Each of the two supply wires of a 12 V motor is soldered to a tab at the rear. The same part leads the current inside to a sprung brush arm and is the arm's only support.

- Offer a 4 mm wide solder tab behind the motor, with a place to hook the wire.
- Stations run forward from the can's rear rim. A moulded holder encloses the part from -0.7 to 3.91 mm. Up to 1.91 mm this is a collar, 6.6 mm wide and 3 mm thick.
- The brush arm is a leaf 7 mm wide, centred at 8.8 mm. It lies flat on the part and has two 1.3 mm holes, 3.6 mm apart across the motor's axis.
- Carry 0.9 A running and 6 A when stalled.
- Resist a pull on the wire.
- Hold the arm against 0.9 N at the brush, 14 mm away.
- 200,000 a year, two to a motor.

Brass C260 conducts, takes solder and blanks cleanly, so the terminal is a flat stamping 0.46 mm thick with no bends.

The tab is 4 mm wide and 6 mm long, with cut corners at its tip. A 2.8 x 2 mm eye holds the wire while it is soldered and leaves 1 mm of brass on each side. 

A 3.1 mm neck passes through the collar and leaves about 1.7 mm of resin beside each edge. At 2.6 mm, inside the holder, the strip widens to 8 mm. These shoulders bear on the resin behind them when the wire is pulled. A 1.2 mm hole at the same station fills with resin and locks the strip further. Beside it, about 1.95 x 0.46 = 0.9 mm² of brass carries the stall current at 6 / 0.9 = 6.7 A/mm².

The wide part runs on to 12.3 mm, level with the front edge of the arm, and backs its full width. Two 1.3 mm holes match those in the arm, for rivets.

The model, in FreeCAD:

```python
"""Terminal."""

import FreeCAD as App
import Part
from FreeCAD import Vector

TERMINAL_R, TERMINAL_T = 14.3, 0.46
BLADE_W, BLADE_TIP_Z, BLADE_ROOT_Z, BLADE_CORNER, NECK_W = 4, -8, -2, 1.1, 3.1  # 4 mm solder tab
BLADE_EYE_L, BLADE_EYE_W, BLADE_EYE_Z = 2.8, 2, -4.9
PAD_W, PAD_Z, ANCHOR_D = 8, 2.6, 1.2
ARM_W = 7
BRUSH_Z = 8.8
RIVET_D, RIVET_PITCH = 1.2, 3.6
ARM_X = TERMINAL_R - TERMINAL_T / 2  # the face on which the arm is riveted


def terminal_outline():
    """Across the terminal, and along the motor's axis."""
    blade, neck, pad, end = BLADE_W / 2, NECK_W / 2, PAD_W / 2, BRUSH_Z + ARM_W / 2
    half = [(blade - BLADE_CORNER, BLADE_TIP_Z), (blade, BLADE_TIP_Z + BLADE_CORNER), (blade, BLADE_ROOT_Z), (neck, BLADE_ROOT_Z + 0.2), (neck, PAD_Z), (pad, PAD_Z), (pad, end)]
    return half + [(-x, z) for x, z in reversed(half)]


def blade_eye():
    """Slot along the motor's axis, through the blade."""
    r = BLADE_EYE_W / 2
    low = BLADE_EYE_Z - BLADE_EYE_L / 2
    high = BLADE_EYE_Z + BLADE_EYE_L / 2
    a, b = Vector(ARM_X, r, low + r), Vector(ARM_X, r, high - r)
    c, d = Vector(ARM_X, -r, high - r), Vector(ARM_X, -r, low + r)
    wire = Part.Wire([
        Part.LineSegment(a, b).toShape(),
        Part.Arc(b, Vector(ARM_X, 0, high), c).toShape(),
        Part.LineSegment(c, d).toShape(),
        Part.Arc(d, Vector(ARM_X, 0, low), a).toShape(),
    ])
    return Part.Face(wire).extrude(Vector(TERMINAL_T, 0, 0))


def hole(radius, y, z):
    """Round hole through the terminal."""
    return Part.makeCylinder(radius, TERMINAL_T, Vector(ARM_X, y, z), Vector(1, 0, 0))


points = [Vector(ARM_X, y, z) for y, z in terminal_outline()]
flat = Part.Face(Part.makePolygon(points + points[:1]))
terminal = flat.extrude(Vector(TERMINAL_T, 0, 0))
corners = [e for e in terminal.Edges if e.BoundBox.XLength > TERMINAL_T / 2]
terminal = terminal.makeFillet(0.2, corners)

terminal = terminal.cut(blade_eye())
terminal = terminal.cut(hole(ANCHOR_D / 2, 0, PAD_Z))
for y in (RIVET_PITCH / 2, -RIVET_PITCH / 2):
    terminal = terminal.cut(hole(RIVET_D / 2 + 0.05, y, BRUSH_Z))

result = terminal
Part.show(result)
```
